- Encloses the encoder at the back of a servo motor and brings its lead out sideways.
- Datum: the rear shield's flat face, z = 0; the cover lies on the -z side. +x is the lead side.
- Shield outline: 60 mm across flats 39 mm wide, corners sunk to 61 mm round.
- O-ring in the shield's face, in a groove from 52.8 to 56.8 mm across.
- Four M2.5 threads, 5.5 mm deep, on a 61 mm circle at 27°, 117°, 207° and 297°; screws M2.5 x 12.
- Inside: a 47 mm round board, cut straight at x = 14 on the lead side, down to z = -13.6, with screw heads to z = -16.1; its 47 mm round base has a rim down to z = -3.2.
- Cable gland M12 x 1.5 on the +x side, 8 mm of thread, hexagon 15 mm across flats; the board's plug reaches x = 15.4.
- No load but handling; IP54; up to 90 °C. Yearly need 5,000.

A closed cup with a threaded side wall suits die casting in A380, drafted 1° outside and 2° inside. Only the rim, the gland's face and the holes are machined.

The room is 17 mm deep, which clears the screw heads by 0.9 mm, under a 2 mm end wall. At the rim it is about 51 mm across, so the rim covers the whole O-ring groove. The screws pass outside the ring and open no leak path.

An M2.5 x 12 screw can't span the full 19 mm. Four notches bring its seat down to 8 mm from the rim and leave 4 mm of thread; between notch and room there is still 2 mm of wall.

The gland sits halfway along, at z = -9.5, where its hexagon fits on the side. That side is faced flat at x = 29.4, just below the drafted skin, and leaves about 4 mm of wall for the M12 thread. The gland's inner end stops 6 mm short of the plug, beyond the board's straight edge, and its thread clears the rim of the base by 0.3 mm.

CAD program (OpenSCAD, mm):

```openscad
// Encoder cover.

$fn = 96;

CAST_STOCK = 0.5;
DRAFT = 1;
CORE_DRAFT = 2;
CLEARANCE = 2.9;  // M2.5
FRAME = 60;
FLAT = 39;
WAIST_D = 61;
LOBE_R = 1.2;
COVER_L = 19;
COVER_PCD = 61;
COVER_ANGLE = 27;
NOTCH_R = 3.2;
COVER_SEAT = 8;
COVER_ROOM_D = 51.2;
COVER_WALL = 2;
COVER_PAD = 29.4;
GLAND_Z = 9.5;
EDGE_R = 0.8;
ROOM_R = 1.5;
eps = 0.01;

function polar(r, angle) = [r * cos(angle), r * sin(angle)];

function arc(centre, r, from, to, steps) =
    [for (i = [0:steps]) centre + polar(r, from + (to - from) * i / steps)];

function turn(p, a) = [p.x * cos(a) - p.y * sin(a), p.x * sin(a) + p.y * cos(a)];

// One corner of the shield's outline, from the lobe on +x to the lobe on +y.
function frame_corner(inset) =
    let (
        lobe = [FRAME / 2 - LOBE_R, FLAT / 2 - LOBE_R],
        y = FLAT / 2 + LOBE_R,
        x = sqrt(pow(WAIST_D / 2 + LOBE_R, 2) - y * y),
        a = atan2(y, x),
        waist = arc([0, 0], WAIST_D / 2 - inset, a, 90 - a, 6)
    )
    concat(
        arc(lobe, LOBE_R - inset, 0, 90, 16),
        arc([x, y], LOBE_R + inset, -90, a - 180, 10),
        [for (i = [1:len(waist) - 2]) waist[i]],
        arc([y, x], LOBE_R + inset, -90 - a, -180, 10),
        arc([lobe.y, lobe.x], LOBE_R - inset, 0, 90, 16)
    );

// The shield's outline: four flats, with the corners sunk to a round.
function frame_profile(inset) =
    [for (k = [0:3]) for (p = frame_corner(inset)) turn(p, 90 * k)];

module frame_body() {
    edge_z = -COVER_L + EDGE_R;
    edge_inset = (CAST_STOCK - edge_z) * tan(DRAFT) + EDGE_R / cos(DRAFT);
    // [inset, z] down the drafted wall and round the bottom edge
    levels = concat(
        [[0, CAST_STOCK]],
        [for (p = arc([0, 0], EDGE_R, DRAFT, 90, 12)) [edge_inset - p.x, edge_z - p.y]]
    );
    rings = [for (l = levels) [for (p = frame_profile(l[0])) [p.x, p.y, l[1]]]];
    n = len(rings[0]);
    m = len(rings);
    polyhedron(
        points = [for (ring = rings) for (p = ring) p],
        faces = concat(
            [[for (i = [n - 1:-1:0]) i]],
            [for (k = [0:m - 2]) for (i = [0:n - 1])
                let (j = (i + 1) % n)
                each [
                    [k * n + i, k * n + j, (k + 1) * n + j],
                    [k * n + i, (k + 1) * n + j, (k + 1) * n + i]
                ]],
            [[for (i = [0:n - 1]) (m - 1) * n + i]]
        ),
        convexity = 6
    );
}

module cover_room() {
    depth = COVER_L - COVER_WALL;
    edge_z = -depth + ROOM_R;
    edge_x = COVER_ROOM_D / 2 - (CAST_STOCK - edge_z) * tan(CORE_DRAFT) - ROOM_R / cos(CORE_DRAFT);
    rotate_extrude($fn = 192)
        polygon(concat(
            [
                [0, -depth],
                [0, CAST_STOCK + eps],
                [COVER_ROOM_D / 2, CAST_STOCK + eps],
                [COVER_ROOM_D / 2, CAST_STOCK]
            ],
            [for (p = arc([0, 0], ROOM_R, CORE_DRAFT, 90, 16)) [edge_x + p.x, edge_z - p.y]]
        ));
}

module notch() {
    h = COVER_L - COVER_SEAT + eps;
    hull()
        for (x = [-NOTCH_R, NOTCH_R], y = [-NOTCH_R, NOTCH_R])
            translate([x, y, -COVER_SEAT - h])
                cylinder(h = h, r1 = NOTCH_R + h * tan(DRAFT), r2 = NOTCH_R);
}

module cover_casting() {
    difference() {
        frame_body();
        // notches for the screws
        for (k = [0:3])
            rotate(90 * k)
                translate(polar(COVER_PCD / 2, COVER_ANGLE) + [NOTCH_R, NOTCH_R])
                    notch();
        cover_room();
    }
}

module cover() {
    difference() {
        cover_casting();
        translate([-FRAME, -FRAME, 0])
            cube([2 * FRAME, 2 * FRAME, 2 * CAST_STOCK]);
        // the face under the gland
        translate([COVER_PAD, -FRAME / 2, -COVER_L - 1])
            cube([FRAME, FRAME, COVER_L + 2]);
        for (k = [0:3])
            rotate(COVER_ANGLE + 90 * k)
                translate([COVER_PCD / 2, 0, -COVER_L - 1])
                    cylinder(h = COVER_L + 2, d = CLEARANCE);
        // M12 x 1.5
        translate([COVER_PAD - 8, 0, -GLAND_Z])
            rotate([0, 90, 0])
                cylinder(h = 8 + eps, d = 12);
    }
}

cover();
```
